- Purpose: pass the push of an adjusting screw to a worm's bearing, to remove end float in a camera pan drive.
- Bearing: 15 mm outside diameter. Only its outer ring may be touched, outside a diameter of 13 mm; the inner ring and shaft end turn at 400 rpm, flush with it.
- Bore: 15.01 mm, running 4 mm past the bearing's face. A cap's spigot fills the last 1 mm.
- Screw: M4 set screw through the cap, on the axis.
- Load: a light preload, plus up to 250 N of worm thrust.
- The disc must slide freely and stay square.
- Some grease; 5 to 40 °C. 60 a year.

The screw pushes at the centre and the bearing takes load only at its edge, so the part is a small plate in bending. At 2.5 mm thick it leaves 0.5 mm for adjustment before the cap's spigot.

A recess 13 mm across and 0.5 mm deep keeps it off the turning parts. The rim left inside the edge chamfer has about 28 mm², so 250 N presses at 9 MPa. The outside is 14.9 mm, an easy slide in the bore.

I choose 42CrMo4 from bar that is sold quenched and tempered: the screw's small tip would dent aluminium. Rim, outside and recess are turned in one holding, which keeps the rim square to the bore. The back is faced afterwards, and the disc is blackened.

CAD program (CadQuery, mm):

```python
"""Thrust disc. Its rim, at z = 0, bears on the outer ring alone."""

import cadquery as cq

EDGE = 0.3
SHOULDER_D = 13
CAP_SPIGOT_D = 14.9
THRUST_T = 2.5
THRUST_RECESS = 0.5

r = CAP_SPIGOT_D / 2
result = (
    cq.Workplane("XY")
    .circle(r)
    .extrude(THRUST_T)
    .faces("<Z")
    .edges()
    .chamfer(EDGE)
    .cut(cq.Workplane("XY").circle(SHOULDER_D / 2).extrude(THRUST_RECESS))
)
```
